- The top plate of a lute: it turns the bridge's motion into sound and closes the bowl.
- Datum: middle of the tail on the rim, y toward the neck.
- The rim's half outline has arcs of R180 over 20°, R85 over 65°, R250 over 18° and R650 over 13°, then runs straight to y = 396.4, where the neck's facing begins.
- A binding 2 mm wide runs round the outside. Binding and facing follow the plate's thickness.
- The rim and its linings support the plate from 2 to 7 mm inside the outline.
- It is also glued to two blocks in the bowl: one at the tail, 68 mm wide, as far as y = 17, and one at the neck, from y = 336.
- A string anchor 52 mm wide is let in as far as y = 9.
- The bridge's foot, 50 x 5 mm, stands near y = 98 and is slid a little by hand. It must be 3 mm above the plate's margin, as the neck is aimed there.
- The bridge presses down with 33 N.
- 300 a year.

The plate should be light and stiff along the strings, so it is spruce with the grain lengthwise. At 232 mm it is wider than common boards, so two are jointed first.

It is 4.5 mm thick throughout, with no braces. Suppose a strip only as wide as the bridge carried the 33 N alone over the full length. It would see 2,430 N mm / 169 mm³ = 14 MPa, which is low for spruce along the grain.

The 3 mm rise is routed on both faces. It starts 17 mm inside the outline, and toward the neck at y = 331, so the margin stays flat for gluing to rim and blocks, and ends in a flat crown about 60 mm wide. The 50 mm bridge stands fully on it and has room to slide.

The notch for the string anchor is 52.2 mm wide, with 2 mm corners for the cutter.

The part in CadQuery (millimetres):

```python
"""Soundboard. z points down into the bowl, so the outer face and the crown lie toward -z."""

from math import cos, radians, sin, tan
import cadquery as cq

BOWL_L, PIVOT_Y = 400, 435
FORM = [(180, 20), (85, 65), (250, 18)]  # radius and angle of each arc of the bending form, from the tail
FORM += [(650, 13)]  # the run into the neck
SIDE_ANGLE = 25
GLUE = 0.1  # play of a glued fit
INNER_TO = 331
BOARD_T, BINDING_T = 4.5, 2
ARCH, ARCH_INSET, ARCH_END_R = 3, 17, 25  # it rises from a flat margin to a flat crown under the bridge
ARCH_ROWS = [(1, 0), (0.65, 0.7), (0.3, 1)]  # shares of its outline and of its rise
NUT_Y, STRING_L = 800, 700
TAILPIECE_L = 52
TONGUE_L, CORNER_R = 9, 2  # the tailpiece's tongue is let into the board
RIM_END = PIVOT_Y - (PIVOT_Y - BOWL_L) / cos(radians(SIDE_ANGLE))
BRIDGE_Y = NUT_Y - STRING_L


def rim_line(inset, end):
    """The right half of the rim's outline, from tail to neck: middle and end of each arc, then the neck corner."""
    x, y, way = 0, inset, 0
    points = []
    for radius, angle in FORM:
        for _ in range(2):
            turned = way + radians(angle / 2)
            x += (radius - inset) * (sin(turned) - sin(way))
            y += (radius - inset) * (cos(way) - cos(turned))
            way = turned
            points.append((x, y))
    points.append((x + (end - y) / tan(way), end))
    return points


def whole_plan(inset, end):
    """The outline of what lies inside the rim."""
    right = rim_line(inset, end)
    left = [(-x, y) for x, y in reversed(right)]
    plan = cq.Workplane("XY").moveTo(*left[-2]).threePointArc((0, inset), right[1])
    for middle, to in zip(right[2:-1:2], right[3:-1:2]):
        plan = plan.threePointArc(middle, to)
    plan = plan.lineTo(*right[-1]).lineTo(*left[0]).lineTo(*left[1])
    for middle, to in zip(left[2:-2:2], left[3:-1:2]):
        plan = plan.threePointArc(middle, to)
    return plan.close()


def arch():
    """The dome of the soundboard, on the rim's plane."""
    face = cq.Face.makeFromWires(whole_plan(ARCH_INSET, INNER_TO).val())
    corners = cq.Workplane(obj=face).vertices(">Y").vals()
    outline = face.fillet2D(ARCH_END_R, corners).outerWire()
    about_bridge = outline.translate(cq.Vector(0, -BRIDGE_Y, 0))
    rows = [
        about_bridge.scale(size).translate(cq.Vector(0, BRIDGE_Y, -rise * ARCH))
        for size, rise in ARCH_ROWS
    ]
    return cq.Workplane(obj=cq.Solid.makeLoft(rows))


tongue = (
    cq.Workplane("XY")
    .rect(TAILPIECE_L + 2 * GLUE, 2 * TONGUE_L)
    .extrude(-BOARD_T)
    .edges("|Z")
    .fillet(CORNER_R)
)
dome = arch()

board = (
    whole_plan(BINDING_T, RIM_END)
    .extrude(-BOARD_T)
    .cut(tongue)
    .union(dome.translate((0, 0, -BOARD_T)))
    .cut(dome)
)

result = board
```
